This is the lower half of a spraying drone's shell. It keeps drift and rinse water off the electronics. Datum: machine centre, z = 0 at the arm axes, tail at +y.

At the seam it continues the upper half, whose corners are (0, -191.7), (±110, ±128.2), (±134, ±58), (±158, ±38) and (±34.1, 172). Round arm sockets, 48 mm across, pass out every 60 degrees from +x. Six M4 screws at (±100, 100), (±138, -32) and (±34, -146) pull it against frame bosses that end at z = -22. Sixteen leg bosses, 9.5 mm at the tip, come through to z = -42.2 at x = ±85.8 and ±106.8, y = ±44 and ±80.

A 112 x 72 board must come out downward, behind a 140 x 150 hatch with M3 screws at (±65, ±45). A camera at the nose and a lamp at the tail, both 10 mm, look out at z = -31. Two battery leads are tied up under the shell at x = 99. Some water will pass the seam. 2,000 a year.

The board sets the opening's width: 118 mm gives it 3 mm a side. With a length of 134 mm, the hatch keeps a land of 11 mm at the sides and 8 at the ends.

I mould the cover in ASA, which keeps its gloss outdoors, with a 2 mm wall and flanks that lean 8 degrees, so it leaves the tool easily. The floor lies at z = -42, just clear of the leg seats.

The frame bosses end 20 mm above the outer face. Six hollow towers reach up to them and sink the screw heads, so the screws clamp on solid plastic and don't bend the floor.

Water that gets past the seam runs along the floor. A 3 mm coaming round the opening keeps it off the hatch, and 4 mm holes at nose, tail and one side let it out. Two more on the other side also take a cable tie. Bosses beside the opening hold M3 inserts for the hatch.

The part in build123d (millimetres):

```python
"""Belly cover."""

import math
from functools import cache
from build123d import *

ARMS = 6
ARM_STEP = 360 / ARMS
ARM_Z = 408
CLEAR = {3: 3.4, 4: 4.5, 5: 5.3, 6: 6.4}  # clearance holes by thread
INSERT_L = {3: 6, 4: 8}  # thin-walled heat-set inserts; their holes are d + 1
FACE_R, SIDE_R = 166, 158  # faces that the slanted and the side arms leave
SHOULDER_X, NOTCH, SIDE_Y, TAIL_Y = 110, (134, 58), 38, 172
SHELL_WALL, SHELL_H, SEAM = 2, 42, 0.2
BELLY_DRAFT = 8
CORNER_R = 8
BELLY_EDGE_R = 5
SHELL_SCREWS = [(s * x, y) for x, y in ((100, 100), (138, -32), (34, -146)) for s in (1, -1)]
EYE_Z, LENS_D, TAIL_LAMP_D = -31, 10, 10  # camera at the nose, status lamp at the tail
BOARD_OPENING = (118, 134)
HATCH_SCREWS = [(x * 65, y * 45) for x in (1, -1) for y in (1, -1)]
COAMING_H, DRAIN_D, DRAINS = 3, 4, [(0, -128), (0, 128), (-99, 0)]  # water that passes the seam stays off the hatch
TIE_X = 99
TIE_Y = 9
RIB_H = 22
SPIGOT_D = 48
SPIGOT_IN = 20
SKID_X = 255
FOAM_D = 38
LEG_Y = 62
LEG_LEAN = 23
SKID_Z = FOAM_D / 2
SEAT_Z = ARM_Z - SHELL_H - SEAM
SEAT_SCREWS = [(x, s * 18) for x in (-22, -1) for s in (1, -1)]  # from the leg's axis
Y = Vector(0, 1, 0)
Z = Vector(0, 0, 1)
CUT = Mode.SUBTRACT


def polar(r, angle, centre=(0, 0)):
    return centre[0] + r * math.cos(math.radians(angle)), centre[1] + r * math.sin(math.radians(angle))


def slope(angle):
    return math.tan(math.radians(angle))


def mirrored(half):
    """An outline from its right half."""
    return [*half, *((-x, *rest) for x, *rest in reversed(half) if x)]


def rectangle(x0, x1, y0, y1):
    return [(x0, y0), (x1, y0), (x1, y1), (x0, y1)]


def anticlockwise(points):
    area = sum(a[0] * b[1] - b[0] * a[1] for a, b in zip(points, [*points[1:], points[0]]))
    return points if area > 0 else points[::-1]


def inset(points, by):
    """An anticlockwise outline with every side moved inward."""
    moved = []
    for before, at, after in zip([points[-1], *points], points, [*points[1:], points[0]]):
        m, n = (Z.cross(Vector(b) - Vector(a)).normalized() for a, b in ((before, at), (at, after)))
        moved.append(tuple(Vector(at) + (m + n) * by / (1 + m.dot(n)))[:2])
    return moved


def flat(points, corner=0):
    """A sketch through the points; a third number gives a corner its own radius."""
    with BuildSketch(mode=Mode.PRIVATE) as sketch:
        Polygon(*[p[:2] for p in anticlockwise(points)], align=None)
        for x, y, radius in [(*p, corner)[:3] for p in points]:
            if radius:
                fillet(sketch.vertices().sort_by_distance((x, y, 0))[0], radius)
    return sketch.face()


def prism(outline, z0, z1, draft=0, plane=Plane.XY):
    """An outline (points or a sketch) extruded from z0 to z1 of a plane; draft narrows it on the way."""
    height = abs(z1 - z0)
    if isinstance(outline, Face):
        face = outline if outline.normal_at().Z > 0 else -outline
        solid = Solid.extrude_taper(face, Z * height, draft) if draft else Solid.extrude(face, Z * height)
    else:
        low, high = ([(*p, z) for p in inset(anticlockwise(outline), z * slope(draft))] for z in (0, height))
        sides = [(low[n - 1], low[n], high[n], high[n - 1]) for n in range(len(low))]
        solid = Solid(Shell([Face(Wire.make_polygon(corners)) for corners in (low, high, *sides)]))
    return plane.offset(z0) * (solid if z1 > z0 else solid.mirror(Plane.XY))


def pad(outline, z0, z1, draft=0, plane=Plane.XY, mode=Mode.ADD):
    add(prism(outline, z0, z1, draft, plane), mode=mode)


def pin(at, along, d, length, draft=0):
    """A pin, boss or hole from a point along a direction; draft narrows it on the way."""
    plane = Plane(at, z_dir=along)
    return Solid.make_cone(d / 2, d / 2 - length * slope(draft), length, plane) if draft else Solid.make_cylinder(d / 2, length, plane)


def drill(holes):
    """Cuts (at, along, diameter, depth) holes; a fifth number is their draft."""
    add([pin(*hole) for hole in holes], mode=CUT)


def face_y(x):
    """Where the shell's face at a slanted arm passes x."""
    return (FACE_R - x * math.cos(math.radians(ARM_STEP))) / math.sin(math.radians(ARM_STEP))


TAIL_X = (FACE_R - TAIL_Y * math.sin(math.radians(ARM_STEP))) / math.cos(math.radians(ARM_STEP))
FLANK = [(SIDE_R, SIDE_Y), NOTCH, (SHOULDER_X, face_y(SHOULDER_X))]
SKIN = mirrored([(0, -face_y(0)), *((x, -y) for x, y in reversed(FLANK)), *FLANK, (TAIL_X, TAIL_Y)])
ROOT_R = [FACE_R if k % 3 else SIDE_R for k in range(ARMS)]
RADIAL = [Plane((0, 0, 0), (*polar(1, ARM_STEP * k + 90), 0), (*polar(1, ARM_STEP * k), 0)) for k in range(ARMS)]


def leg_x(z):
    return SKID_X - (z - SKID_Z) * slope(LEG_LEAN)


SEAT_BOSSES = [(sx * (leg_x(SEAT_Z) + x), sy * LEG_Y + y) for sx in (1, -1) for sy in (1, -1) for x, y in SEAT_SCREWS]


def shell_form(way, draft, edge_r, wall=0):
    """The solid shape of a shell half, or of the room in it."""
    with BuildPart(mode=Mode.PRIVATE) as form:
        pad(flat(inset(SKIN, wall), CORNER_R + SHELL_H * slope(draft) / 2 - wall), way * SEAM, way * (SHELL_H - wall), draft)
        fillet(form.faces().sort_by(Axis((0, 0, 0), Z * way))[-1].edges(), edge_r - wall)
    return form.part


def notches(grow=0):
    """Where the arm sockets pass through the shell."""
    return [pin(plane.z_dir * (root - SPIGOT_IN), plane.z_dir, SPIGOT_D + 0.6 + 2 * grow, 2 * SPIGOT_IN) for plane, root in zip(RADIAL, ROOT_R)]


EYES = [((0, -face_y(0) - 5, EYE_Z), Y, LENS_D + 0.4, 20), ((0, TAIL_Y + 5, EYE_Z), -Y, TAIL_LAMP_D + 0.2, 20)]


def board_opening(grow=0):
    return flat(rectangle(*(s * (size / 2 + grow) for size in BOARD_OPENING for s in (-1, 1))), 5 + grow)


@cache
def make_belly_cover():
    floor = SHELL_WALL - SHELL_H
    with BuildPart() as belly:
        add(shell_form(-1, BELLY_DRAFT, BELLY_EDGE_R))
        add(shell_form(-1, BELLY_DRAFT, BELLY_EDGE_R, SHELL_WALL), mode=CUT)
        add(notches(), mode=CUT)
        add([pin((x, y, floor), Z, 12.5, -RIB_H - floor, 1) for x, y in SHELL_SCREWS])  # towers that sink the screw heads
        drill(((x, y, -SHELL_H), Z, 9, SHELL_H - RIB_H - SHELL_WALL, 1) for x, y in SHELL_SCREWS)
        drill(((x, y, -RIB_H), -Z, CLEAR[4], SHELL_WALL) for x, y in SHELL_SCREWS)
        drill(((x, y, -SHELL_H), Z, 10.2, SHELL_WALL) for x, y in SEAT_BOSSES)
        pad(board_opening(SHELL_WALL + 0.3), floor, floor + COAMING_H)
        pad(board_opening(), -SHELL_H, floor + COAMING_H, mode=CUT)
        drill(((x, y, -SHELL_H), Z, DRAIN_D, SHELL_WALL) for x, y in (*DRAINS, (TIE_X, TIE_Y), (TIE_X, -TIE_Y)))
        add([pin((x, y, floor), Z, 8.5, INSERT_L[3] + 1 - SHELL_WALL, 1) for x, y in HATCH_SCREWS])
        drill(((x, y, -SHELL_H), Z, 4, INSERT_L[3] + 1) for x, y in HATCH_SCREWS)
        drill(EYES)
    return belly.part


result = make_belly_cover()
```
